A carriage slides on two vertical 25 mm rods, and each rod needs a housing for two LM25UU linear ball bearings (40 mm outside, 59 long). The housing joins two horizontal box tubes, each 80 mm high. With the lower tube's centreline as zero, the upper one is at +203 mm. Both are already notched for a 48 mm round.

Keep the bearings' middles at least 220 mm apart, because the carriage twists; the worst side load is about 1.1 kN per bearing. The bearings must come out for service from the ends. Rubber buffers, 50 mm across, land on the end faces. Total length is limited to 350 mm, since every millimetre comes off the carriage's travel. Quantity: 600 a year, two for each machine.

The notches fix the outside at 48 mm. The housing is one S235 tube, 323 mm long, welded to both box tubes so that it also ties them together.

Each end has a 40 mm seat, 65 mm deep, against a shoulder where the bore narrows to 38. A circlip groove, 42.5 mm across and 1.85 wide, starts 4 mm from the end. That edge, the groove, the 59 mm bearing and 0.15 mm of play add up to the seat's depth. The bearings come out endways once the clip is off, and their middles are 252 mm apart.

Both seats lie right behind welds, which will pull them out of round. So the tube is first rough-bored and grooved, and the seats are finished after welding, then masked for the powder coat.

The wall is 4 mm at the seats and 2.75 at the grooves. A load of 1.1 kN over 40 × 59 mm is 0.5 MPa, so roundness matters here more than strength.

CAD program (OpenSCAD, mm):

```openscad
// Sleeve. z = 0 is its lower end, 58 mm below the lower box tube's centreline.

$fn = 96;
eps = 0.01;

EASE = 0.5;  // chamfer on turned ends
ROUND_TUBE = [48, 4];
SLEEVE_Z = [1204, 1527];
SLEEVE_BORE = 38;
LM25 = [40, 59];
CLIP_GROOVE = [42.5, 1.85];
CLIP_EDGE = 4;
SEAT_DEEP = CLIP_EDGE + CLIP_GROOVE[1] + LM25[1] + 0.15;

seat = LM25[0];
length = SLEEVE_Z[1] - SLEEVE_Z[0];

module eased_rod(d, length) {
    hull() {
        cylinder(d = d - 2 * EASE, h = length);
        translate([0, 0, EASE])
            cylinder(d = d, h = length - 2 * EASE);
    }
}

difference() {
    eased_rod(ROUND_TUBE[0], length);

    translate([0, 0, -eps])
        cylinder(d = SLEEVE_BORE, h = length + 2 * eps);

    for (z = [-eps, length - SEAT_DEEP])
        translate([0, 0, z])
            cylinder(d = seat, h = SEAT_DEEP + eps);

    for (z = [CLIP_EDGE, length - CLIP_EDGE - CLIP_GROOVE[1]])
        translate([0, 0, z])
            cylinder(d = CLIP_GROOVE[0], h = CLIP_GROOVE[1]);
}
```
